Design the wheel that drives one rubber track of a small toy tank. On its axle, with z = 0 at the track's middle and z outward, the 19 mm wide track has lugs 6.6 mm wide, narrowed to 4.6 mm at the foot, at a pitch of 10.7 mm on both edges, staggered by half a pitch, beside a web 10.6 mm wide; the lugs' feet lie 2.2 mm inside its neutral line, and the wheel may be up to 45 mm across. The axle is 7 mm round, then a 5.5 mm hexagon from z = -2.8 to 1.4, and takes a 2.3 mm screw with a 7.6 mm washer head from outside. A flat plate passes at z = -10; the boss of its own screw, which lies within 16.6 mm of the axis, reaches z = -9.1, and that screw's head, within 15.6 mm, z = -7.4. Inside the wheel, a fixed disc of 15.4 mm radius, with corners at 15.9 mm, reaches z = -6.6, a bush at the hub z = -5.2, and a screw boss, which lies within 13.2 mm of the axis, z = -1.3. It turns at 920 rpm with up to 31 mN·m and takes 229 N in a landing. Yearly need: 200,000.

Twelve teeth at 10.7 mm put the neutral line at 20.5 mm radius, so the drum under the lugs is 18.3 mm. The teeth rise to 20.9 mm. They are 3.8 mm wide on each edge, which leaves 0.4 mm on each side of the web, so they guide the track as well as drive it.

ABS is tough enough for landings and is moulded in its final colour. The inner teeth sit half a pitch from the outer ones. That matches the track and lets fingers of the core reach the backs of the outer teeth, so no slides are needed.

The wheel is a cup of 16.9 mm inner radius, which the draft widens to 17.1 mm at the mouth. It is open toward the hull, and clears the disc by 1.6 mm, its corners by 1.1 mm and, at the mouth, the boss of the plate's screw by 0.5 mm. The hub ends at z = -5, 0.2 mm from the bush. A hexagonal socket takes the torque, and the screw clamps a 1.2 mm floor against the axle's end. The gate's mark is sunk 0.5 mm, because the plate passes only 0.5 mm away.

The part in build123d (millimetres):

```python
"""Drive wheel."""

import math
from functools import cache
from build123d import *

THIN = 1.2
DRAFT, SLIGHT = 1, 0.7              # degrees of draft on walls, and on ribs, bosses and in bores
PLAY = 0.2                          # of running fits
LEAD_IN = 0.4                       # chamfer of bores, seats and spigots
GATE_POCKET, GATE_SINK = 1.8, 0.5   # across and deep; it sinks the vestige of a pin gate under a face that runs close to another
WHEEL_W = 19
TEETH, TIP_R, ROOT_R, TOOTH_W = 12, 20.9, 18.3, 3.8
POCKETS, POCKET_Z = 6, 5.7
POCKET = [(7.4, 1.9), (12.8, 4), (15.3, 2.9)]   # half of its outline
DISH = [(5.9, 9.3), (6.6, 8.2), (8.6, 7.3), (12, 7.5), (15.5, 8.7), (16, 9.5)]   # r, z from the hub out to the rim
HUB_WELL = 8.6
DRIVE_SEAT = 2.6
HUB_D, HUB_END = 10, -5
CUP_R = 16.9                        # the wheel is open toward the hull
RIM_GATE_R = 18.5                   # it is fed at the root of an inner tooth
SHAFT_D, HEX_AF, HEX_L = 7, 5.5, 4
WHEEL_SCREW_D = 2.3


def slope(degrees):
    return math.tan(math.radians(degrees))


def polar(r, degrees, at=(0, 0)):
    return at[0] + r * math.cos(math.radians(degrees)), at[1] + r * math.sin(math.radians(degrees))


def both_flanks(half):
    """A symmetric outline in plan from its half; the second number of each corner changes sign."""
    return [*half, *[(a, -b) for a, b in reversed(half)]]


def inset(corners, by):
    """The outline with every side moved inward."""
    points = [Vector(*c) for c in corners]
    way = math.copysign(1, sum(a.cross(b).Z for a, b in zip(points, points[1:] + points[:1])))
    normals = [Vector(0, 0, way).cross(b - a).normalized() for a, b in zip(points, points[1:] + points[:1])]
    moved = [p + (m + n) * (by / (1 + m.dot(n))) for p, m, n in zip(points, normals[-1:] + normals[:-1], normals)]
    return [(p.X, p.Y) for p in moved]


def outline(corners, plane=Plane.XY, radius=0):
    """A closed wire on a plane. radius: one for all corners, or one for each."""
    points = [plane.from_local_coords(c) for c in corners]
    radii = radius if isinstance(radius, (list, tuple)) else [radius] * len(points)
    bends = []
    for before, p, after, r in zip(points[-1:] + points[:-1], points, points[1:] + points[:1], radii):
        a, b = (before - p).normalized(), (after - p).normalized()
        half = math.radians(a.get_angle(b)) / 2
        bends.append((p + a * (r / math.tan(half)), p + (a + b).normalized() * (r / math.sin(half) - r), p + b * (r / math.tan(half))) if r else (p,))
    edges = []
    for bend, following in zip(bends, bends[1:] + bends[:1]):
        if len(bend) > 1:
            edges.append(Edge.make_three_point_arc(*bend))
        edges.append(Edge.make_line(bend[-1], following[0]))
    return Wire(edges)


def prism(corners, start, end, draft=DRAFT, radius=0, plane=Plane.XY):
    """An outline drawn from start to end along the plane's normal; it narrows on the way by the draft."""
    lean = abs(end - start) * slope(draft)
    far = [r and max(r - lean, 0.2) for r in radius] if isinstance(radius, (list, tuple)) else radius and max(radius - lean, 0.2)
    return Solid.make_loft([outline(corners, plane.offset(start), radius), outline(inset(corners, lean), plane.offset(end), far)], ruled=True)


def post(at, start, end, d, draft=SLIGHT, plane=Plane.XY):
    """A round post or core pin, d across at its end and wider toward its start by the draft."""
    foot = Plane(plane.from_local_coords((*at, start)), plane.x_dir, plane.z_dir * math.copysign(1, end - start))
    length = abs(end - start)
    return Solid.make_cone(d / 2 + length * slope(draft), d / 2, length, foot) if draft else Solid.make_cylinder(d / 2, length, foot)


def standing(shape, at, z, way, plane=Plane.XY):
    """A shape that is drawn about z, set on a plane so that it points along its normal (1) or against it (-1)."""
    return shape.moved(Location(Plane(plane.from_local_coords((*at, z)), plane.x_dir, plane.z_dir * way)))


def lead_in(at, z, way, d, size=LEAD_IN):
    """The chamfer at the mouth of a bore that runs from z up (1) or down (-1)."""
    return standing(Solid.make_cone(d / 2 + size, d / 2 - 0.1, size + 0.1), at, z, way)


FACE_Z = WHEEL_W / 2
RING_Z = FACE_Z - TOOTH_W
SPOKE_CORE = both_flanks([(8, 1), (13.6, 1.6), (16.2, 4)])


def stave(way):
    """A 24th of the drum with one pointed tooth, on the outer (1) or inner (-1) edge. The drum falls away from each tooth by the draft."""
    fall = slope(SLIGHT)
    section = [(CUP_R - 1, -way * FACE_Z), (ROOT_R + 0.05 - (FACE_Z + RING_Z) * fall, -way * FACE_Z), (ROOT_R + 0.05, way * RING_Z), (ROOT_R + 0.05 - TOOTH_W * fall, way * FACE_Z), (CUP_R - 1, way * FACE_Z)]
    drum = Solid.revolve(Face(outline(section, Plane.XZ)), 180 / TEETH, Axis.Z).rotate(Axis.Z, -90 / TEETH)

    def tooth(z, less):
        a, b, c, d, e, f, g = [(*polar(r - less, turn), z) for r, turn in ((ROOT_R - 0.1, -7.2), (ROOT_R + 1.1, -3.6), (TIP_R - 0.4, -1.7), (TIP_R, 0), (TIP_R - 0.4, 1.7), (ROOT_R + 1.1, 3.6), (ROOT_R - 0.1, 7.2))]
        return Wire([Edge.make_three_point_arc(a, b, c), Edge.make_three_point_arc(c, d, e), Edge.make_three_point_arc(e, f, g), Edge.make_line(g, a)])

    return drum + Solid.make_loft([tooth(way * RING_Z, 0), tooth(way * FACE_Z, 0.15)], ruled=True)


@cache
def wheel_body():
    """A cup with a dished face; its inner teeth stand half a pitch from the outer ones, so that it leaves a plain mould."""
    back = POCKET_Z - THIN
    with BuildPart() as part:
        add(post((0, 0), -FACE_Z, FACE_Z, 2 * CUP_R - 1, 0))
        for way in (1, -1):
            with PolarLocations(0, TEETH, 180 / TEETH * (way > 0)):
                add(stave(way))
        add(post((0, 0), -FACE_Z, back, 2 * CUP_R), mode=Mode.SUBTRACT)
        with BuildSketch(Plane.XZ):
            with BuildLine():
                Spline(*DISH[:-1])
                Polyline(DISH[-2], DISH[-1], (DISH[-1][0], FACE_Z + 1), (0, FACE_Z + 1), (0, DISH[0][1]), DISH[0])
            make_face()
        revolve(axis=Axis.Z, mode=Mode.SUBTRACT)
        with PolarLocations(0, POCKETS):
            add(prism(both_flanks(POCKET), POCKET_Z, FACE_Z + 1, -3, 0.7), mode=Mode.SUBTRACT)
        with PolarLocations(0, POCKETS, 180 / POCKETS):     # the spokes are cored from behind
            add(prism(SPOKE_CORE, back - 0.1, POCKET_Z + 0.4, 3), mode=Mode.SUBTRACT)
        add(post((RIM_GATE_R, 0), -FACE_Z - 1, GATE_SINK - FACE_Z, GATE_POCKET), mode=Mode.SUBTRACT)    # the gate runs clear of the side plate
    return part.part


def wheel(seat):
    """The cup with its hub, and the screw's well down to that seat."""
    back = POCKET_Z - THIN
    with BuildPart() as part:
        add([wheel_body(), post((0, 0), back + 0.5, HUB_END, HUB_D - 0.2)])
        if seat < back:
            add(post((0, 0), back + 0.5, seat - THIN, HUB_WELL + 2 * THIN - 0.2))
        add(post((0, 0), FACE_Z, seat, HUB_WELL - 0.2, DRAFT), mode=Mode.SUBTRACT)
    return part.part


def hex_section(af):
    return [polar(af / math.sqrt(3), 60 * k) for k in range(6)]


HEX_END = DRIVE_SEAT - THIN

mouth = HEX_END - HEX_L
with BuildPart() as part:
    add(wheel(DRIVE_SEAT))
    add(post((0, 0), HUB_END, mouth, SHAFT_D + PLAY), mode=Mode.SUBTRACT)
    add(prism(hex_section(HEX_AF + 0.2), mouth - 0.1, HEX_END, SLIGHT), mode=Mode.SUBTRACT)
    add(post((0, 0), HUB_END, FACE_Z, WHEEL_SCREW_D + 0.3, 0), mode=Mode.SUBTRACT)
    add([lead_in((0, 0), HUB_END, 1, SHAFT_D + PLAY), lead_in((0, 0), mouth, 1, HEX_AF + 0.1, (SHAFT_D - HEX_AF) / 2)], mode=Mode.SUBTRACT)

result = part.part
```
